The 6 mm cable of a steered hub motor must not touch its tyre, at any steering angle up to 60° each way. Design what holds the cable out behind the wheel; it turns with the fork. Seen from above with the steering axis as datum, the fork's near leg has its outer face 52 mm to the side. Two M6 screws go into it there, 10 mm ahead of the axis and 10 behind. The tyre reaches 95 mm behind the axis, and its top is 22 mm below these screws. The cable should stay at least 30 mm behind the tyre. The arm may reach no further than 150 mm from the axis, where the cart's side ends. Expect a tug of 20 N, and build one a year.

A flat bar on the leg's two existing screws does the job without a bracket of its own. It runs back to 138 mm. Its outer corner is then √(138² + 56²) = 149 mm from the steering axis, just inside the limit. The cable is tied at 134 mm, which leaves its near side 36 mm behind the tyre or more.

The bar is 16 mm high and 4 thick, laser cut from 6061 plate. A sideways tug of 20 N at the tie bends it with 2.5 Nm at the rear screw, about 100 MPa across the hole, well under yield.

Two 6.6 mm holes, 20 mm apart, fit the screws. Near the tip a 3 x 7.8 mm slot lets a cable tie go through and round the end, so the tie can't slip along the bar. The corners are rounded to 2 mm.

The part in CadQuery (millimetres):

```python
"""Cable arm."""

import cadquery as cq

CLEAR = {2: 2.4, 3: 3.4, 4: 4.5, 5: 5.5, 6: 6.6, 8: 9}
LEG_W = 40
LEG_SCREWS = 10
ARM_L, ARM_H, ARM_T, TIE_NECK, TIE_SLOT, TIE_W = 138, 16, 4, 8, 3, 4.8  # keeps the motor cable off the tyre at full lock
SIDES = (-1, 1)
LEG_HOLES = [(side * LEG_SCREWS, 0) for side in SIDES]


def cable_arm_blank():
    """About the middle of the leg's screws; the cable tie goes through the slot and round the end."""
    return (
        cq.Workplane("XY")
        .center((ARM_L - LEG_W / 2) / 2, 0)
        .rect(ARM_L + LEG_W / 2, ARM_H)
        .extrude(ARM_T)
        .edges("|Z")
        .fillet(2)
    )


arm = (
    cable_arm_blank()
    .cut(cq.Workplane("XY").pushPoints(LEG_HOLES).circle(CLEAR[6] / 2).extrude(ARM_T))
    .cut(
        cq.Workplane("XY")
        .center(ARM_L - TIE_NECK - TIE_SLOT / 2, 0)
        .slot2D(TIE_W + TIE_SLOT, TIE_SLOT, 90)
        .extrude(ARM_T)
    )
)

result = arm
```
